- Covers the navigation lamp in the nose of a drone's motor pod and shows green light to the pilot.
- The opening is in a wall 2 mm thick, part of a painted aluminium die casting: 30 mm wide at its top edge, 28 mm at its bottom edge, 10 mm high. The pod's upper half closes it from above.
- Datum: the wall's outer face and the opening's top edge. Three LEDs, 4 mm across and 6 mm apart, lie 5 mm below the top edge and end about 4 mm behind the face.
- It drops into the opening from above before the pod is closed.
- Sun, stones, rain, pesticide mist and daily washing.
- Needed: 3,600 a year.

Stones decide the material: polycarbonate, tinted green, moulded in one piece. Sun yellows the plain grade and makes it brittle, so it must be a UV-stabilised one. Solvents in some pesticides can craze polycarbonate, and that is still open: before the mould is ordered, strips of the chosen grade must be bent and wetted with the sprays and the washing agent. The outline copies the opening with 0.2 mm of play on each side, and the tapered flanks guide it as it drops in. The casting and the moulding can each take up 0.05 mm a side and the paint another 0.08 mm, 0.18 mm in all. The flanks lean 1 in 10, so with a play of only 0.05 mm a lens could be 0.13 mm a side too tight, stop 1.3 mm too high and keep the pod from closing. The glue that seals it is an alkoxy-cure silicone, which fills such a gap and doesn't attack polycarbonate.

It is 6 mm deep. The first 3 mm are straight: they fill the wall's thickness and stand 0.5 mm out of it behind and in front. No shoulder sets this depth, so a gauge must hold the lens until the glue has set. The rest stands out in front, bevelled by 25 degrees, so the lamp can also be seen from the side and there is no square edge to chip.

The back is hollowed 4 mm deep, which leaves a 2 mm front and flanks of about the same thickness. That avoids sink marks and gives the LEDs air in front of them. The hollow's 12 degree taper lets it leave an open-and-shut mould easily. The gate sits on the rim, where the pod hides it.

The model, in FreeCAD:

```python
"""Pod lens. z = 0 is its back, 2.5 mm behind the wall's outer face, and z points out of the pod; y = 0 is the opening's top edge, and y points up."""

import math

import FreeCAD as App
import Part
from FreeCAD import Vector

LENS_W, LENS_H, LENS_T = 30, 10, 6
LENS_PLAY = 0.2  # on each side: room for the casting's and the moulding's tolerances and the paint


def across_x(half):
    """A right half and its mirror image."""
    return [*half, *[(-p[0], *p[1:]) for p in reversed(half)]]


def outline(points, z=0):
    corners = [Vector(x, y, z) for x, y in points]
    return Part.makePolygon(corners + corners[:1])


def lens_section(z, play=0, inset=0):
    """The lens's outline at height z, with each side moved in by inset, square to itself."""
    slope = 1 / (LENS_H - 2 * play)
    shift = inset * math.hypot(1, slope)
    bottom = (LENS_W / 2 - 1 - play + inset * slope - shift, play - LENS_H + inset)
    top = (LENS_W / 2 - play - inset * slope - shift, -play - inset)
    return outline(across_x([bottom, top]), z)


def tapered(z, play, length, angle):
    """The lens's section extruded up from z with draft."""
    inset = length * math.tan(math.radians(angle))
    return Part.makeLoft([lens_section(z, play), lens_section(z + length, play, inset)], True, True)


lens = Part.Face(lens_section(0, LENS_PLAY)).extrude(Vector(0, 0, LENS_T / 2))
lens = lens.fuse(tapered(LENS_T / 2, LENS_PLAY, LENS_T / 2, 25)).removeSplitter()
lens = lens.cut(tapered(0, 2, LENS_T - 2, 12)).removeSplitter()

result = lens
Part.show(result)
```
